- Yearly need: 300, one per filling nozzle.
- The part is the nozzle's inlet neck. It lets the product hose be taken off without tools.
- Datum: the nozzle's vertical axis, at inlet height; distances run outward along the inlet.
- Nozzle end: a flat at 10 mm, 19.6 wide, with a 15 mm opening into the chamber. This joint is permanent and must leave no crevice inside.
- Hose end: a hinged sanitary clamp for 34 mm flanges (DIN 32676, 20° back) with a 2 mm gasket, whose middle lies at 40 mm. The fitting on the far side has a 15 mm bore.
- Loads: 5.5 bar inside, and a 100 N sideways tug on the hose's end, 67 mm from the flat.
- Carries sauces, some salty, and is washed at 75 °C.

One end of this neck must match a standard clamp and the other must become part of the nozzle. I turn it in one piece from 316 bar, which resists salt and welds cleanly to stainless steel.

The clamp end is the standard 34 mm flange with its 20° back and a groove for the gasket's bead. From its face to the flat the ferrule is 29 mm long, which puts the gasket's middle at 40 mm.

The bore is 15 mm throughout, so product meets no step at either joint. The neck is 19 mm outside. That just fits the 19.6 mm flat and gives a 2 mm wall, thin enough to weld right through from outside, so no gap is left on the product side.

The wall is also strong enough. The tug gives 100 N · 67 mm on a section modulus of 412 mm³, or 16 MPa, and the pressure adds about 2 MPa. The ferrule is polished after welding.

The model, in build123d:

```python
"""Nozzle ferrule. Its clamp face lies on z = 0, 39 mm out from the nozzle's axis; the neck points to -z, toward the nozzle."""

from math import radians, tan
from build123d import *

INLET_REACH = 40
INLET_SEAT = 10
NOZZLE_FLANGE = 34
FLANGE_EDGE = 2.85
FLANGE_SLOPE = tan(radians(20))
GASKET_T = 2
BEAD_INSET, BEAD_R, BEAD_DEPTH = 7, 1, 0.8  # the gasket's groove, on the flange's diameter less the inset
HOSE_BORE = 19
TAIL_BORE = 15
CUT = Mode.SUBTRACT


def turn(*corners, mode=Mode.ADD):
    """Revolves an outline of (diameter, z) corners about z."""
    with BuildPart(mode=Mode.PRIVATE) as body:
        with BuildSketch(Plane.XZ):
            Polygon(*[(d / 2, z) for d, z in corners], align=None)
        revolve(axis=Axis.Z)
    add(body.part, mode=mode)


def gasket_bead(flange, z, mode):
    with Locations((0, 0, z)):
        Torus((flange - BEAD_INSET) / 2, BEAD_R, mode=mode)


flange = NOZZLE_FLANGE
neck = HOSE_BORE
bore = TAIL_BORE
length = INLET_REACH - GASKET_T / 2 - INLET_SEAT

with BuildPart() as piece:
    turn((bore, 0), (flange, 0), (flange, -FLANGE_EDGE), (neck, -FLANGE_EDGE - FLANGE_SLOPE * (flange - neck) / 2), (neck, -length), (bore, -length))
    gasket_bead(flange, BEAD_R - BEAD_DEPTH, CUT)

result = piece.part
```
